- Background: in a battery-driven rescue buoy, one main switch feeds two pump fuses. This part joins the three terminals.
- Datum: middle of the mounting plate, x to port, y aft.
- M6 studs, with their seats at one level: switch outlet (22, 32), port fuse (22, 4), starboard fuse (-22, 4).
- Current: 81 A steady from the switch, half of it to each fuse; 160 A for 10 s.
- Room: each fuse's body begins 9 mm outboard of its stud. A nut and washer, 12 mm across, go on each stud.
- Sealed bay with some salt damp, up to 55 °C outside.
- 500 a year.

Two cables would put two lugs on one stud. A single flat L of copper joins all three studs, adds only one layer under each nut, and can't be fitted wrongly.

The strip is 14 mm wide and 2 mm thick, so 28 mm². It carries 81 A at 2.9 A/mm², and the 10 s peak at 5.7. Beside a 6.6 mm hole 14.8 mm² is left. At the port fuse only the starboard pump's half passes on, 41 A, or 2.8 A/mm².

The width also suits the neighbours: 7 mm to each side of a stud covers the 12 mm washer and stays 2 mm clear of the fuse's body. The ends are round, and the inner corner has a 3 mm radius.

Laser cutting needs no tool at this volume. Tumbling takes off the burrs, and tin keeps the contact faces from tarnishing in damp air.

The model, in OpenSCAD:

```openscad
// Bus link. From the main switch to both pump fuses; x and y as on the plate.

$fn = 96;

FUSE_AT = [37, 4];
SWITCH_AT = [37, 32];
STUD_PITCH = 30;
LINK_W = 14;
LINK_T = 2;
LINK_HOLE = 6.6;
LINK_CORNER = 3;
SIDES = [1, -1];
FUSE_INS = [for (s = SIDES) [s * (FUSE_AT[0] - STUD_PITCH / 2), FUSE_AT[1]]];
SWITCH_OUT = [SWITCH_AT[0] - STUD_PITCH / 2, SWITCH_AT[1]];
LINK_SPOTS = [SWITCH_OUT, each FUSE_INS];

module slot(a, b, w) {
    hull()
        for (p = [a, b])
            translate(p) circle(d = w);
}

module outline() {
    difference() {
        // round the inner corner of the L
        offset(r = -LINK_CORNER) offset(delta = LINK_CORNER)
            for (i = [0 : len(LINK_SPOTS) - 2])
                slot(LINK_SPOTS[i], LINK_SPOTS[i + 1], LINK_W);
        for (p = LINK_SPOTS)
            translate(p) circle(d = LINK_HOLE);
    }
}

module link() {
    linear_extrude(height = LINK_T) outline();
}

link();
```
